- Hinge pin on which a corkscrew's lever swings about its handle.
- Passes, from outside to outside: washer 0.6 mm, lever ear 1 mm, plate 1 mm, open gap 2.4 mm, plate 1 mm, ear 1 mm, washer 0.6 mm. All holes are 2.7 mm.
- Carries up to 450 N across its axis, shared by the two ears.
- The lever must stay where it is put, so the joint needs a light, adjustable drag when it is closed.
- The ends show, and are handled; the whole tool may be 12 mm thick here.
- Must resist wine and water. One per tool, 300,000 a year.

Drag that is set at assembly calls for a pin without shoulders: the tail is spun over until the stack is just tight enough. That needs soft metal, so the pin is 304 stainless, cold-headed from 2.5 mm wire.

The load crosses two shear planes, one between each ear and its plate: 450 / (2 × 4.91) = 46 MPa, which soft 304 carries.

The stack adds up to 7.6 mm. A dome at each end, 3.5 mm across and 1.4 mm high, brings the length to 10.4 mm, inside the 12 mm allowed. The domes are well rounded because they are touched in use. The shank has 0.2 mm of play in its holes.

CAD program (CadQuery, mm):

```python
"""Lever rivet."""

import cadquery as cq

PIN_D = 2.5
PLATE_T, LEVER_T = 1, 1
SLOT = 2.4
HANDLE_T = SLOT + 2 * PLATE_T
WASHER_T = 0.6
HEAD_D, HEAD_H = 3.5, 1.4
LEVER_GRIP = HANDLE_T + 2 * (LEVER_T + WASHER_T)
shank_d = PIN_D
grip = LEVER_GRIP
head_h = HEAD_H

shank = cq.Workplane("XY").circle(shank_d / 2).extrude(grip / 2, both=True)
head = (
    cq.Workplane("XY")
    .workplane(offset=grip / 2)
    .circle(HEAD_D / 2)
    .extrude(head_h)
    .faces(">Z")
    .edges()
    .fillet(0.9 * head_h)
)
rivet = shank.union(head).union(head.mirror("XY"))

result = rivet
```
